- This lid closes the equipment bay of a small UAV at the wing, and carries a 30 g camera taped on top.
- Datum: front edge of the bay; x aft, y from the centreline, z up from the belly.
- The bay is 73 mm long and 50 mm wide. Its rim lies at z = 22.6; the outside of the body is at z = 25, with upper corners of 3.5 mm in front and 8.5 mm at the rear.
- In front, the removable nose's skin ends at x = 0, its inner face at z = 24. The lid's front edge must not lift in flight.
- Behind, the rear fuselage's skin begins at x = 73. Its neck reaches forward under the lid to x = 64, with its top at z = 23.85.
- Two M2 threaded inserts: x = 35, y = ±20.6, tops at z = 21.4.
- Two servos stand below at x = 38.4 to 50.6, from y = ±3.6 to ±23.6, tops at z = 23.8. A small step keeps their lower ends apart, but their tops could still lean together.
- A 15 g landing puts 4.4 N on the camera.
- Opened for repairs with a screwdriver; 200 needed yearly.

Only 2.4 mm lies between rim and outside, and the servos use half of it. The cover is a 1 mm PETG skin, printed upside down on its flat top, which also gives the camera's tape a smooth bed.

A 30 mm wide tongue reaches 1.2 mm under the nose's skin, so two screws are enough. Their 6 mm bosses reach down to the inserts, and 4.3 mm pockets sink the heads.

Over the servos the skin is thinned to 0.8 mm, which leaves 0.4 mm of air. The rounded edges would have almost no thickness there, so they are notched. A rib 6.6 mm wide hangs between the servos and keeps them apart, with 0.3 mm a side. A cross rib stiffens the front half. There is 0.2 mm of play at each end, and a low cut in the right edge takes a fingernail.

CAD program (FreeCAD, mm):

```python
"""Top cover. The bay's front edge, x = 0 in the brief, is at x = 220 here; y and z are the same."""

import math
import FreeCAD as App
import Part
from FreeCAD import Vector

SIDES = (-1, 1)  # left, right
UP = Vector(0, 0, 1)
DOWN = Vector(0, 0, -1)
WALL = 1.0  # fuselage skin
FIT = 0.15  # a side, in glued and slid joints
GAP = 0.3  # between the rib and each servo
M2_CLEAR = 2.3
BOX = (25, 0, 25, 5, 3.5, 3.5)
WAIST = (25, 0, 25, 5, 8.5, 8.5)
BOOM = (25, 3, 25, 8.5, 8.5, 8.5)
HALF, TOP = BOX[0], BOX[2]
NOSE_END = 220
WAIST_X, WAIST_L = 282, 3
STEP_X, SEAM_X = 289.5, 293
COVER_Z = 22.6
COVER_SCREW_X, COVER_SCREW_Y, COVER_SEAT_Z, COVER_BOSS_Z = 255, 20.6, 23, 21.4
COVER_PLAY, COVER_RECESS, COVER_NOTCH_Y = 0.2, 0.2, 23  # at each end; over the servos
WING_X = NOSE_END
AILERON_AT = 44.5  # middle of the servos, behind the bay's front edge
AILERON_X = WING_X + AILERON_AT
SERVO_W = 12.2
CABLE_WAY = 3.6
SERVO_FRONT, SERVO_BACK = AILERON_X - SERVO_W / 2, AILERON_X + SERVO_W / 2
SERVO_STEP = 0.6
BAY_FRONT, BAY_BACK = SERVO_FRONT - FIT, SERVO_BACK + SERVO_STEP + FIT  # the thinned and notched stretch over the servos


def block(x0, x1, y0, y1, z0, z1):
    corner = Vector(min(x0, x1), min(y0, y1), min(z0, z1))
    return Part.makeBox(abs(x1 - x0), abs(y1 - y0), abs(z1 - z0), corner)


def peg(start, way, d, length):
    return Part.makeCylinder(d / 2, length, Vector(*start), way)


def along_x(wire, length):
    return Part.Face(wire).extrude(Vector(length, 0, 0))


def along_y(wire, length):
    return Part.Face(wire).extrude(Vector(0, length, 0))


def hull(x, half, belly, top, low, across, high):
    """A fuselage section: flat belly and sides, round lower corners, elliptic upper ones."""
    corners = [((half - low, belly), (half, belly), (half, belly + low)), ((half, top - high), (half, top), (half - across, top)),
               ((across - half, top), (-half, top), (-half, top - high)), ((-half, belly + low), (-half, belly), (low - half, belly))]
    edges = []
    for before, corner in zip(corners[-1:] + corners, corners):
        edges.append(Part.LineSegment(Vector(x, *before[2]), Vector(x, *corner[0])).toShape())
        curve = Part.BezierCurve()
        curve.setPoles([Vector(x, *p) for p in corner])
        curve.setWeight(2, math.sqrt(0.5))
        edges.append(curve.toShape())
    return Part.Wire(edges)


def inset(section, wall):
    half, belly, top, *radii = section
    return (half - wall, belly + wall, top - wall, *(r - wall for r in radii))


def centre_shell():
    """The box at the wing, which the cover's seam divides."""
    shell = along_x(hull(NOSE_END, *BOX), WAIST_X - NOSE_END)
    shell = shell.fuse(Part.makeLoft([hull(WAIST_X, *BOX), hull(WAIST_X + WAIST_L, *WAIST)], True))
    shell = shell.fuse(along_x(hull(WAIST_X + WAIST_L, *WAIST), STEP_X - WAIST_X - WAIST_L))
    shell = shell.fuse(Part.makeLoft([hull(STEP_X, *WAIST), hull(SEAM_X, *BOOM)], True)).removeSplitter()
    shell = shell.cut(along_x(hull(NOSE_END, *inset(BOX, WALL)), WAIST_X - WALL - NOSE_END))
    shell = shell.cut(along_x(hull(WAIST_X - WALL, *inset(BOOM, WALL)), SEAM_X - WAIST_X + WALL))  # socket for the rear fuselage
    return shell.removeSplitter()


front = NOSE_END + COVER_PLAY
cover = centre_shell().common(block(front, SEAM_X - COVER_PLAY, -HALF, HALF, COVER_Z, TOP))

# a tongue under the nose's skin, a stiffener, room over the servos, and a rib that keeps them apart
points = [(front - 1.4, 22.2), (front - 1.4, 22.6), (front, 24), (front, 24.5), (front + 3.8, 24.5), (front + 1.5, 22.2)]
tongue = along_y(Part.makePolygon([Vector(x, -15, z) for x, z in points + points[:1]]), 30)
cover = cover.fuse(tongue).removeSplitter()
cover = cover.fuse(block(240, 241.2, -22, 22, COVER_Z, TOP - 0.5)).removeSplitter()
cover = cover.cut(block(BAY_FRONT, BAY_BACK, -HALF, HALF, COVER_Z, TOP - WALL + COVER_RECESS))
cover = cover.fuse(block(COVER_SCREW_X - 4, WAIST_X - 2, GAP - CABLE_WAY, CABLE_WAY - GAP, COVER_Z - 0.8, TOP - 0.5)).removeSplitter()
cover = cover.cut(block(BAY_BACK + 3, WAIST_X - 2, COVER_NOTCH_Y, HALF, COVER_Z, COVER_Z + 0.8))  # for a fingernail
for side in SIDES:
    cover = cover.cut(block(BAY_FRONT, BAY_BACK, side * COVER_NOTCH_Y, side * HALF, COVER_Z, TOP))
    cover = cover.fuse(peg((COVER_SCREW_X, side * COVER_SCREW_Y, COVER_BOSS_Z), UP, 6, TOP - 0.8 - COVER_BOSS_Z)).removeSplitter()
    cover = cover.cut(peg((COVER_SCREW_X, side * COVER_SCREW_Y, TOP), DOWN, 4.3, TOP - COVER_SEAT_Z))
    cover = cover.cut(peg((COVER_SCREW_X, side * COVER_SCREW_Y, TOP), DOWN, M2_CLEAR, 5))

result = cover.removeSplitter()
Part.show(result)
```
